This piece carries a conveyor's gearmotor below its drive spindle and keeps their shafts parallel for a toothed belt. From the spindle's axis, with u toward the conveyor's tail and v up, the motor shaft is at u 71.7, v -89.9. The spindle's housing offers a 19.9 mm spigot 4 high. A bar behind the housing has M6 threads at u 75 and 119, v 3; there the housing's face lies 6 mm back from the spigot's shoulder, and a separate 6 mm spacer fills the step. The gearhead has a 23.9 mm pilot 3 high and four M6 threads on a 42 mm square centred 10 below its shaft. A belt tensioner on an M6 bolt sits at u 52.7, v -39.8 and needs 6 mm of travel square to the line of shafts. A guard slips over the piece, its inside 28 mm in radius round the spindle and 48 round the motor, open toward the tail from v -92.5 to 11; three M4 screws enter from its sides. Torque is 1.5 N m, 3 at peak; the hung mass is 2.5 kg. Dry indoor use, 2,000 a year.

The belt needs a true shaft distance, so I put both pilots in one flat plate and bore them in one set-up, 20 and 24 mm in diameter. The 6061 blank is laser cut, because its outline needs no accuracy, and anodised after drilling.

The outline follows the guard's inside with 0.6 mm of play at the rim. An arm leaves through the guard's opening and reaches the two M6 screws on the housing.

Ten millimetres of thickness is set by the edge: M4 threads at mid-thickness keep 3 mm of metal on each side. It also swallows the countersunk heads of the gearmotor's screws, so nothing projects toward the pulleys. The hung mass, about 60 mm behind the plate, adds only 1.5 N m. The tensioner's slot is 6.6 mm wide and 12 long, which gives a 6 mm bolt its 6 mm of travel.

The part in build123d (millimetres):

```python
"""Mount plate. On the drive spindle's axis; z = 0 is the gearmotor's seat, +z toward the guard."""

from math import acos, degrees, hypot
from build123d import *

EAST = (1, 0, 0)
NORTH = (0, 1, 0)
SOUTH = (0, -1, 0)
UP = (0, 0, 1)
DOWN = (0, 0, -1)
SIDES = (-1, 1)
PITCH = {3: 0.5, 4: 0.7, 5: 0.8, 6: 1, 8: 1.25}
CLEAR = {3: 3.4, 4: 4.5, 5: 5.5, 6: 6.6, 8: 9}
SINK = {3: 6.8, 4: 9, 5: 11.3, 6: 13.5}  # ISO 10642
SLOT_Z = 3
PLATE_SCREWS = (75, 119)
MOUNT_T = 10
MOUNT_PILOT = 20
ARM_L, ARM_VS, ARM_BEVEL, ARM_CORNER, ARM_ROOT = 133, (-90, 10), (7, 20), 4, 2
TIMING_TEETH = 28
DRIVE_CENTRES, DRIVE_ANGLE = 115, -4 * 360 / TIMING_TEETH
DRIVE_LINE, DRIVE_ACROSS = Vector(1, 0).rotate(Axis.Z, DRIVE_ANGLE), Vector(0, 1).rotate(Axis.Z, DRIVE_ANGLE)
MOTOR_AT = DRIVE_LINE * DRIVE_CENTRES
TENSIONER_TRAVEL = 6
TENSIONER_ALONG, TENSIONER_ASIDE = 64, 16.4
TENSIONER_AT = DRIVE_LINE * TENSIONER_ALONG + DRIVE_ACROSS * TENSIONER_ASIDE
TENSIONER_SLOT = [TENSIONER_AT + DRIVE_ACROSS * (s * (TENSIONER_TRAVEL - CLEAR[6] + 6) / 2) for s in SIDES]
GUARD_RS = (30.5, 50.5)
GUARD_WALL = 2.5
GUARD_PLAY = 0.6
GUARD_SCREWS_ALONG = (0.1, 0.7)
MOUNT_RS = tuple(r - GUARD_WALL - GUARD_PLAY for r in GUARD_RS)
GUARD_THREAD = 9
GEARHEAD_OFFSET = 10
GEARHEAD_PILOT = 24
GEARHEAD_HOLES = 42
GEARHEAD_SCREWS = [(a * GEARHEAD_HOLES / 2, b * GEARHEAD_HOLES / 2 - GEARHEAD_OFFSET) for a in SIDES for b in SIDES]


def aim(at, way, across=None):
    """A place whose z points along way."""
    return Plane(origin=at, z_dir=way, x_dir=across).location


def outline(points, radius=0.0):
    """A closed outline; radius rounds every corner, a point's third number only that corner."""
    clockwise = sum(a[0] * b[1] - a[1] * b[0] for a, b in zip(points, points[1:] + points[:1])) < 0
    with BuildSketch() as sketch:
        with BuildLine():
            Polyline([p[:2] for p in (points[::-1] if clockwise else points)], close=True)
        make_face()
        for r in sorted({p[2] if len(p) > 2 else radius for p in points} - {0}):
            spots = [p for p in points if (p[2] if len(p) > 2 else radius) == r]
            fillet([v for v in sketch.vertices() if any(hypot(v.X - p[0], v.Y - p[1]) < 0.001 for p in spots)], r)
    return sketch.sketch


def prism(sketch, axis, start, end, mode=Mode.ADD, taper=0.0):
    """Extrudes a sketch, drawn in the other two coordinates in their order, along the axis."""
    plane, way = {"X": (Plane.YZ, EAST), "Y": (Plane.XZ, NORTH), "Z": (Plane.XY, UP)}[axis]
    way = Vector(way)
    extrude(Pos(way * start) * (plane * sketch), abs(end - start), way if end > start else -way, taper=taper, mode=mode)


def turned(profile, mode=Mode.ADD):
    """Revolves (radius, z) points about z."""
    revolve(Plane.XZ * outline(profile), Axis.Z, mode=mode)


def holes(places, way, d, depth, sink=0.0, pilot=None):
    """Holes from places along way, with a 90 degree countersink or a deeper pilot (d, depth) that ends in a drill's point."""
    profile = [(0, 0), (sink / 2, 0), (d / 2, (sink - d) / 2)] if sink else [(0, 0), (d / 2, 0)]
    profile += [(d / 2, depth)]
    profile += [(pilot[0] / 2, depth), (pilot[0] / 2, pilot[1]), (0, pilot[1] + 0.3 * pilot[0])] if pilot else [(0, depth)]
    with BuildPart(mode=Mode.PRIVATE) as tool:
        turned(profile)
    with Locations([aim(p, way) for p in places]):
        add(tool.part, mode=Mode.SUBTRACT)


def tapped(places, way, d, depth):
    """Blind tapped holes, drilled three pitches deeper."""
    holes(places, way, d, depth, pilot=(d - PITCH[d], depth + 3 * PITCH[d]))


def slot(a, b, w):
    """A round-ended slot between the centres a and b."""
    with BuildSketch() as sketch:
        SlotCenterPoint((Vector(a) + Vector(b)) / 2, Vector(b), w)
    return sketch.sketch


def flank_normal(side):
    """Square to the guard's straight flank: -1 the one away from the tail, 1 the one toward it."""
    return DRIVE_LINE.rotate(Axis.Z, side * degrees(acos((GUARD_RS[0] - GUARD_RS[1]) / DRIVE_CENTRES)))


def pear(small, large):
    rear, front = flank_normal(-1), flank_normal(1)
    with BuildSketch() as sketch:
        with BuildLine():
            ThreePointArc(front * small, DRIVE_LINE * -small, rear * small)
            Line(rear * small, MOTOR_AT + rear * large)
            ThreePointArc(MOTOR_AT + rear * large, MOTOR_AT + DRIVE_LINE * large, MOTOR_AT + front * large)
            Line(MOTOR_AT + front * large, front * small)
        make_face()
    return sketch.sketch


def guard_screws(radii):
    """Place and outward way of the three screws in the mount plate's edge, on a pear of these radii."""
    rear, lift = flank_normal(-1), Vector(0, 0, MOUNT_T / 2)
    a, b = rear * radii[0] + lift, MOTOR_AT + rear * radii[1] + lift
    return [(a + (b - a) * share, rear) for share in GUARD_SCREWS_ALONG] + [(MOTOR_AT + Vector(0, -radii[1]) + lift, Vector(SOUTH))]


def mount_plan():
    """The pear behind the guard, and the arm that reaches the screws on the spindle's housing."""
    low, top = ARM_VS
    corners = [(ARM_L - ARM_BEVEL[0], top), (ARM_L, top - ARM_BEVEL[1]), (ARM_L, low)]
    with BuildSketch() as plan:
        add(pear(*MOUNT_RS))
        add(outline([(0, top), *[(*p, ARM_CORNER) for p in corners], (MOTOR_AT.X, low)]))
        fillet([min((p for p in plan.vertices() if abs(p.Y - v) < 0.001), key=lambda p: p.X) for v in ARM_VS], ARM_ROOT)
    return plan.sketch


with BuildPart() as piece:
    extrude(mount_plan(), MOUNT_T)
    holes([(0, 0, 0)], UP, MOUNT_PILOT, MOUNT_T)
    holes([MOTOR_AT], UP, GEARHEAD_PILOT, MOUNT_T)
    holes([(u, SLOT_Z, 0) for u in PLATE_SCREWS], UP, CLEAR[6], MOUNT_T)
    holes([MOTOR_AT + Vector(*p, MOUNT_T) for p in GEARHEAD_SCREWS], DOWN, CLEAR[6], MOUNT_T, SINK[6])
    prism(slot(*TENSIONER_SLOT, CLEAR[6]), "Z", 0, MOUNT_T, Mode.SUBTRACT)
    for at, out in guard_screws(MOUNT_RS):
        tapped([at + out], -out, 4, GUARD_THREAD + 1)

result = piece.part
```
